- Purpose: the coloured grip round a disc-shaped syringe filter. Its colour names the membrane grade, and it backs up the joint between the housing's halves.
- Housing: polypropylene, already closed and tight. Heights are from the membrane's lower face, towards the inlet.
- Lower flange: 32.6 mm across, from −1.6 to 1.4 mm, its lower edge rounded 1.2 mm. Below it, a step runs in to 27 mm diameter at −2.6 mm.
- Upper flange: 32.6 mm across, from 1.9 to 3.07 mm, its upper edge rounded 0.4 mm.
- Between the flanges, a gap is open inwards to 28.7 mm diameter.
- Leave both faces free inside 26 mm diameter.
- Outside limit: 40 mm across.
- Load: a twist of 120 N·mm from two gloved fingers, without slipping on the housing. If the joint gives, 377 N pushes the flanges apart.
- It never touches the sample, but sees 100 °C and gamma sterilisation.
- 5 million a year, in several colours.

A separate ring snapped over the flanges could turn under the twist. This one is injected round the closed housing in PP, the housing's own polymer, so it fuses to both flanges. Colour is a change of pigment only.

The section wraps the rim. A 1 mm lip fills the rear step, a lip about 1.2 mm thick covers the upper flange, and a tongue fills the gap between the flanges. Both openings are about 27 mm, which leaves plain housing faces for the steel to shut on.

At 35 mm outside, 120 N·mm asks each finger for 3.4 N sideways. The wall beside the flanges is about 1.2 mm. It is thinnest at the rear bevel, about 0.9 mm, where the housing's 1.2 mm round makes room for it.

The widest edge is the parting line. The side narrows by 0.6° above it and the bevel falls away below, so both mould halves draw freely.

The part in build123d (millimetres):

```python
"""Ring."""

from math import radians, tan
from build123d import *

DRAFT, RIM_DRAFT = 1, 5
MEMBRANE_D, MEMBRANE_T = 28, 0.12
PREFILTER_T = 0.2
DISC_PLAY = 0.15  # a side: the membrane in the outlet's seat, the prefilter in the inlet's pocket
STACK = MEMBRANE_T + PREFILTER_T
WELD_Z = 1.4
WELD_BITE = 0.2
FLANGE_D, FLANGE_GAP = 32.6, 0.5  # the gap takes the weld's flash, and the ring fills the rest
INLET_ROUND, OUTLET_ROUND = 0.4, 1.2  # outer edges of the flanges
SEAT_R = MEMBRANE_D / 2 + DISC_PLAY
SPIGOT_R, JOINT_Z = SEAT_R + WELD_BITE, WELD_Z + FLANGE_GAP
FACE_SLOPE = 1.5
INLET_WALL = 2.4
INLET_RIB_H, RIB_GAP = 0.3, 0.05
INLET_RIB_Z = STACK + RIB_GAP
CEILING_Z = INLET_RIB_Z + INLET_RIB_H
FACE_Z = CEILING_Z + INLET_WALL
OUTLET_RIB_H = 0.2
OUTLET_WALL = 2.4
BACK_STEP, STEP_ROUND = 1, 0.4  # the ring's rear lip fills this step
BACK_Z = -OUTLET_RIB_H - OUTLET_WALL
FLANGE_Z = BACK_Z + BACK_STEP
RING_D, RING_OPENING, RING_SIDE = 35, 27, 4.2
RING_LIP, RING_BEVEL, RING_ROUND, LIP_DRAFT, SIDE_DRAFT = 1.2, 1, 0.3, 3, 0.6
RING_TOP = FACE_Z + RING_LIP
RING_PARTING = RING_TOP - RING_BEVEL - RING_SIDE
REAR_BEVEL = RING_PARTING - BACK_Z


def lean(height, angle=DRAFT):
    return height * tan(radians(angle))


def crown(r):
    """The point of the inlet's slightly conical face at radius r."""
    return r, FACE_Z + lean(FLANGE_D / 2 - r, FACE_SLOPE)


outer, inner, flange = RING_D / 2, RING_OPENING / 2, FLANGE_D / 2
step = inner + lean(BACK_STEP, RIM_DRAFT)
with BuildPart() as ring:
    with BuildSketch(Plane.XZ) as profile:
        Polygon((inner, BACK_Z), (outer - REAR_BEVEL, BACK_Z), (outer, RING_PARTING),  # rear lip and bevel
                (outer - lean(RING_SIDE, SIDE_DRAFT), RING_TOP - RING_BEVEL), (outer - RING_BEVEL, RING_TOP),
                (inner, RING_TOP), crown(inner - lean(RING_LIP, LIP_DRAFT)),
                crown(flange - lean(FACE_Z - JOINT_Z)), (flange, JOINT_Z), (SPIGOT_R, JOINT_Z), (SPIGOT_R, WELD_Z),
                (flange, WELD_Z), (flange - lean(WELD_Z - FLANGE_Z), FLANGE_Z), (step, FLANGE_Z), align=None)
        for corner, radius in [((inner, RING_TOP), RING_ROUND), (crown(flange), INLET_ROUND),
                               ((flange, FLANGE_Z), OUTLET_ROUND), ((step, FLANGE_Z), STEP_ROUND)]:
            fillet(profile.vertices().sort_by_distance(corner)[0], radius)
    revolve(axis=Axis.Z)

result = ring.part
```
